Air hoses of 6 or 10 mm bore are pushed on this nozzle by hand and pulled off whenever a collecting bottle is emptied, with up to about 50 N, at worst sideways at the nozzle's end. It has to fit two G1/4 ports, measured from the port's face: a lid 4 mm thick with a 13.5 mm hole, a 5 mm nut behind it and an O-ring 13 x 1.5 in a 17 mm recess at the face; and a threaded socket whose sealing rim, 8 mm across with an O-ring 8 x 1.5 round it, lies 11.7 mm deep. Each product takes two, so 6,000 are made a year, and they must bear steam at 121 °C, ethanol and full vacuum, with a clear bore of at least 4 mm.

One nozzle can serve both ports if it seals in two places. In the lid, a 19 mm flange covers the recess and presses the larger O-ring. In the socket, the flat end of the 12 mm thread lands on the rim, and the flange stays 0.3 mm clear, so the smaller O-ring is always squeezed.

The barb is stepped: three crests of 11 mm for the wide hose, then three of 7.4 mm for the narrow one. The bore narrows to 4.2 mm at the tip.

The weak point is the foot of the slim step, 6.4 mm outside and 4.5 mm inside. A sideways 50 N, 15 mm away, gives 750 N mm on 19.6 mm³, or 38 MPa. That is more than plain PP bears, but well within PPS-GF40, which also stands the steam.

It is injection moulded, split along the barbs, with a core pin for the bore. Two flats 10 mm apart take a spanner, and hold the piece in the mould while the thread's sleeve unscrews.

CAD program (build123d, mm):

```python
"""Hose nozzle."""

from build123d import *

CUT, UP = Mode.SUBTRACT, (Align.CENTER, Align.CENTER, Align.MIN)
G14 = (13.16, 1.337)
G14_R = G14[0] / 2
G14_L = 12
RIM_BORE = 5.6
FLANGE_D, FLANGE_H, NOZZLE_STEP, NOZZLE_L = 19, 1.5, 23, 38
BARB_6 = 7.4
BARB_10 = 11


def turned(*points, mode=Mode.ADD):
    """Revolves the outline (radius, height) about Z; a third number rounds that corner."""
    with BuildSketch(Plane.XZ) as outline:
        Polygon(*[p[:2] for p in points], align=None)
        for p in points:
            if len(p) > 2:
                fillet(outline.vertices().sort_by_distance((p[0], p[1], 0))[0], p[2])
    return revolve(outline.sketch, Axis.Z, mode=mode)


def barbs(crest, z0, z1, count, depth=0.5):
    step = (z1 - z0) / count
    return [p for i in range(count) for p in ((crest / 2 - depth, z0 + i * step), (crest / 2, z0 + i * step))] + [(crest / 2 - depth, z1)]


def make_ring(d, bore, height):
    with BuildPart() as ring:
        Cylinder(d / 2, height, align=UP)
        Cylinder(bore / 2, height, align=UP, mode=CUT)
    return ring.part


flange = True

with BuildPart() as nozzle:                             # stepped barb DN 6/10 on G1/4
    turned((RIM_BORE / 2, -G14_L), (G14_R, -G14_L), (G14_R, 0), (5.75, 0), (5.75, 8), (4.9, 8), *barbs(BARB_10, 9, NOZZLE_STEP - 1, 3),
           (3.2, NOZZLE_STEP), *barbs(BARB_6, NOZZLE_STEP + 2, NOZZLE_L, 3), (2.1, NOZZLE_L), (2.25, NOZZLE_STEP - 1), (2.5, NOZZLE_STEP - 4))
    with Locations((0, -7, FLANGE_H), (0, 7, FLANGE_H)):  # spanner flats, 10
        Box(12, 4, 6.5, align=UP, mode=CUT)
    if flange:
        add(make_ring(FLANGE_D, 10, FLANGE_H))

result = nozzle.part
```
